Stones thrown by a mower's blades must not leave at the front or rear of its deck, yet standing grass has to get in. The guard hangs on the outside of a 574 mm wide flange at the end of the 594 mm wide deck, from a row of eleven M6 screws at 53 mm pitch, under a clamping strip 24 mm high; measured down from that row, the flange ends at 14 mm, the blades cut at 69 mm, and the ground is 99 mm away at the lowest setting. A steel cross member stands 81 mm behind the flange's outer face and the blades' circle at least 150 mm behind it, the guard will be dragged over stones and wet grass in both directions, and we need 1,000 a year.

A rigid guard would flatten the grass or catch on the ground, so this one is 4 mm natural rubber, cut from strip on a steel-rule die. The die is cheap and makes outline, holes and slits in one stroke.

The flap is 584 mm wide, 5 mm short of the deck at each side. It hangs 92 mm below the screws. That is 23 mm lower than the blades, and still 7 mm off the ground at the lowest setting.

Six slits, 72 mm long with the hole at their upper end, divide it into seven tongues of about 83 mm. A tuft or stone lifts one tongue while its neighbours stay down. The slits stop 20 mm below the screws, 6 mm under the flange's edge, so the clamped band stays whole. Each is a plain cut from a single rule, drawn 0.1 mm wide only so that the model shows it. A slot 1 mm wide wouldn't suit the die: two rules so close together would jam with slivers of 4 mm rubber. Each cut ends in a 4 mm punched hole against tearing, with the hole's top 20 mm below the screws.

A tongue folded straight back under the flange reaches 78 mm. It misses the cross member by about 3 mm and cannot get to the blades.

The flap will not hold every stone. The blades' tips run at 86 m/s (550 mm circle, 3,000 rpm), a tongue weighs only about 25 g, and a stone as heavy as that can swing it outward and fly on. At the highest setting, 90 mm, the flap's edge is also 67 mm off the ground. Stones can leave under it, so as drawn the flap misses its first need. The guard must be made heavier, and at the high settings it must reach lower, yet stay too short to get to the blades when folded back. Before it is released, a thrown-object test at the highest setting must show that no stone gets past at the front or rear. People must be kept well clear of the mower in any case.

The part in build123d (millimetres):

```python
"""Flap. Origin at the middle screw."""

from build123d import *

FLAP_SCREWS = 11
FLAP_PITCH = 53
FLAP_W, FLAP_H, FLAP_T, FLAP_ABOVE = 584, 109, 4, 17
FLAP_TONGUES, FLAP_SLIT_L, FLAP_SLIT_W = 7, 72, 0.1  # a plain cut from a single rule, drawn 0.1 wide; its length includes the hole
FLAP_SLIT_HOLE_D = 4  # punched at the slit's upper end against tearing
CLEAR = {3: 3.4, 4: 4.5, 5: 5.5, 6: 6.6, 8: 9, 10: 11}
CUT = Mode.SUBTRACT

with BuildPart() as flap:
    with BuildSketch():
        with Locations((0, FLAP_ABOVE - FLAP_H / 2)):
            RectangleRounded(FLAP_W, FLAP_H, 2)
        with Locations((0, FLAP_ABOVE - FLAP_H)), GridLocations(FLAP_W / FLAP_TONGUES, 0, FLAP_TONGUES - 1, 1):
            SlotOverall(2 * FLAP_SLIT_L - FLAP_SLIT_HOLE_D, FLAP_SLIT_W, rotation=90, mode=CUT)  # up to the hole's centre
            with Locations((0, FLAP_SLIT_L - FLAP_SLIT_HOLE_D / 2)):
                Circle(FLAP_SLIT_HOLE_D / 2, mode=CUT)
        with GridLocations(FLAP_PITCH, 0, FLAP_SCREWS, 1):
            Circle(CLEAR[6] / 2, mode=CUT)
    extrude(amount=FLAP_T)

result = flap.part
```
